Each thigh cuff of our walking aid needs a cushion between its stiff plate and the wearer's clothed leg. The leg is pushed with up to 65 N, forward and back in turn, at every step for two hours.

Angles are from the front of the thigh, heights from the cuff's middle.

- The plate has an inner radius of 76 and carries 1 mm of cloth. It spans from 60 degrees on the outer side to 42 on the inner side. In front it reaches 28 up and 40 down.
- A 38 mm strap closes the cuff round the back, centred 10 below the middle.
- Inside, a lining of 0.5 mm is sewn on. At least 138 mm across must remain for the thigh.
- Thighs measure 400 to 570 mm round, so the cushion must open and close with the strap.

Left and right cuffs mirror each other. We fit 240 cushions a year.

Foam, 5 mm thick, fits between the cloth at radius 75 and a thigh of 140 mm, or 139 inside the lining. It is cut flat by laser and shaped on a thigh form, so there is no foam mould to pay for.

The push changes direction, so the pad can't cover the front alone. It runs from 66 degrees on the outer side across the front and inner side to the back, 256 degrees in all. The gap of 104 degrees lets the cuff open for thick thighs.

It is 74 mm high along the inside and back. At the back the push comes through the 38 mm strap, and thin foam hardly spreads it: 65 N over 140 x 38 mm is about 12 kPa. In front it grows to 84 mm, 2 mm past the plate's lower edge. It keeps that height to its outer end, because the plate still reaches 40 down there. Tapered to 50 mm, the pad would leave up to 10 mm of the plate's stiff lower edge bare, from 30 degrees to the plate's outer end at 60. Cloth and lining must be 84 mm high at that end too, which we ask of their designers. That corner still wants watching at the first fittings.

Upper and lower halves are alike, so the same pad turned over fits the other leg.

The part in CadQuery (millimetres):

```python
"""Thigh pad, as it lies on the right leg.

The origin is on the inner face at the outer end, 66 degrees from the front, at the cuff's middle height.
y is up and z points away from the thigh, whose axis runs along y at z = -70.
"""

import math
import cadquery as cq

THIGH_R = 70
PAD_T = 5
PAD_ARC, PAD_H, PAD_FRONT_H = (66, -190), 74, 84  # degrees from the front, outward

NEUTRAL_R = THIGH_R + PAD_T / 2


def bend_length(radius, angle, thick):
    return (radius + thick / 2) * math.radians(abs(angle))


def along(angle):
    return bend_length(THIGH_R, PAD_ARC[0] - angle, PAD_T)


def pad_pattern():
    """The edges of the flat blank."""
    side = [(0, PAD_FRONT_H / 2), (along(-25), PAD_FRONT_H / 2), (along(-60), PAD_H / 2), (along(PAD_ARC[1]), PAD_H / 2)]  # high to the outer end, to cover the plate's lower edge
    corners = side + [(x, -y) for x, y in side[::-1]]
    return (
        cq.Sketch()
        .polygon(corners + corners[:1])
        .vertices("not (<X or >X)")
        .fillet(80)
        .reset()
        .vertices("<X or >X")
        .fillet(14)
        .reset()
        .edges()
        .vals()
    )


def lay(p, r):
    """A point of the flat blank, rolled onto radius r about the thigh's axis."""
    angle = p.x / NEUTRAL_R
    return cq.Vector(r * math.sin(angle), p.y, r * math.cos(angle) - THIGH_R)


def fence(edge):
    """The radial face that trims the rolled sheet along an edge of the blank."""
    points = edge.positions([i / 24 for i in range(25)])
    inner, outer = [[lay(p, r) for p in points] for r in (THIGH_R - 1, THIGH_R + PAD_T + 1)]
    if abs(points[0].x - points[-1].x) < 1e-4:
        return cq.Face.makeFromWires(cq.Wire.makePolygon([inner[0], inner[-1], outer[-1], outer[0]], close=True))
    rails = [cq.Edge.makeSpline(rail, parameters=list(range(25))) for rail in (inner, outer)]
    return cq.Face.makeRuledSurface(*rails)


# A rolled sheet, 2 mm and 2 degrees larger than the pad on each side
sheet = (
    cq.Workplane("YZ", origin=(0, 0, -THIGH_R))
    .moveTo(0, NEUTRAL_R)
    .rect(PAD_FRONT_H + 4, PAD_T)
    .revolve(PAD_ARC[0] - PAD_ARC[1] + 4, (0, 0, 0), (1, 0, 0))
    .rotate((0, 0, -THIGH_R), (0, 1, -THIGH_R), -2)
)

# The pad is the piece inside the outline
outline = cq.Shell.makeShell([fence(edge) for edge in pad_pattern()])
pad = min(sheet.val().split(outline).Solids(), key=lambda s: s.BoundingBox().ylen)

result = cq.Workplane(obj=pad)
```
